Two propeller blades of a small drone swing on upright pivots. This part ties the pivots together above the blades. Datum: the top of the hub's 6.4 mm centre post, on which the part rests (mm).
- Pivots: 3 mm shoulders, 8.5 either side of the rotor axis. Their heads are 4.4 across and 1.0 high, undersides at 0.9.
- Motor shaft: 2 mm, ending 1.8 above the datum, with a 0.3 chamfer at its tip.
- Blade roots: 8.4 across, turning just below the datum; cover them.
- Load: each blade pulls outward with 85 N at 7,600 rpm. About half reaches this part.
- The pivots must tighten on the motor, not on this part.
- Dry outdoor use; 200,000 a year, four per drone.

The two blades pull in opposite directions, so the part is a short tie in tension. I mould it in PA6-GF30.

Its outline is 26.5 x 9.4 mm with rounded ends, which covers both roots. It is 1.7 mm thick. Under each screw head a 4.7 mm recess, 0.9 mm deep, leaves 0.8 mm of plastic and a gap of 0.1 mm, since the shoulder allows 0.9 mm. A recess 0.8 mm deep would leave no gap at all: where the plate or the post is moulded 0.05 mm too high, the head would press on the plastic before the shoulder lands on the motor.

Across a pivot hole the remaining section is 6.3 x 0.8 + 4.7 x 0.9, less 0.3 for the chamfer and the draft, = 9.0 mm². At 43 N that is under 5 MPa. Bearing on the shoulder is 43/(3 x 0.8) = 18 MPa, which a glass-filled nylon takes.

The pivot holes are 3.1 mm and the shaft hole 2.1 mm, with a 0.5 mm chamfer at the top. The shaft enters from below, where its own chamfered tip finds the hole. The upper edge is chamfered by 0.5 mm.

The part in CadQuery (millimetres):

```python
"""Hub plate. The brief's datum, the top of the hub's post, is at z = 18.3."""

import math
import cadquery as cq

FIT = 0.1  # a hole over the shoulder or shaft in it, on the diameter
PLATE_Z = 18.3
ROTOR_TOP = 20
SHAFT_D = 2
PIVOT = 8.5
PLATE = (26.5, 9.4)
SHOULDER_D = 3
PIVOT_HEAD = (4.4, 1)
PIVOT_SINK = 0.8  # from the plate's top down to the undersides of the heads
HEAD_GAP = 0.1  # under each head, so that the shoulder lands on the motor first


def rise(angle):
    return math.tan(math.radians(angle))


def outline(inset=0):
    """The plate's plan, moved inward."""
    return (
        cq.Sketch()
        .rect(PLATE[0] - 2 * inset, PLATE[1] - 2 * inset)
        .vertices()
        .fillet(PLATE[1] / 2 - 0.5 - inset)
        .reset()
    )


side = ROTOR_TOP - 0.5 - PLATE_Z

rim = (
    cq.Workplane("XY", origin=(0, 0, ROTOR_TOP - 0.5))
    .placeSketch(outline(side * rise(2)))
    .extrude(0.5, taper=45)
)

plate = (
    cq.Workplane("XY", origin=(0, 0, PLATE_Z))
    .placeSketch(outline())
    .extrude(side, taper=2)
    .union(rim)
    .faces(">Z")
    .workplane(origin=(0, 0, ROTOR_TOP))
    .pushPoints([(PIVOT, 0), (-PIVOT, 0)])
    .cboreHole(SHOULDER_D + FIT, PIVOT_HEAD[0] + 0.3, PIVOT_SINK + HEAD_GAP)
    .faces(">Z")
    .workplane(origin=(0, 0, ROTOR_TOP))
    .cskHole(SHAFT_D + FIT, SHAFT_D + FIT + 2 * 0.5, 90)
)

result = plate
```
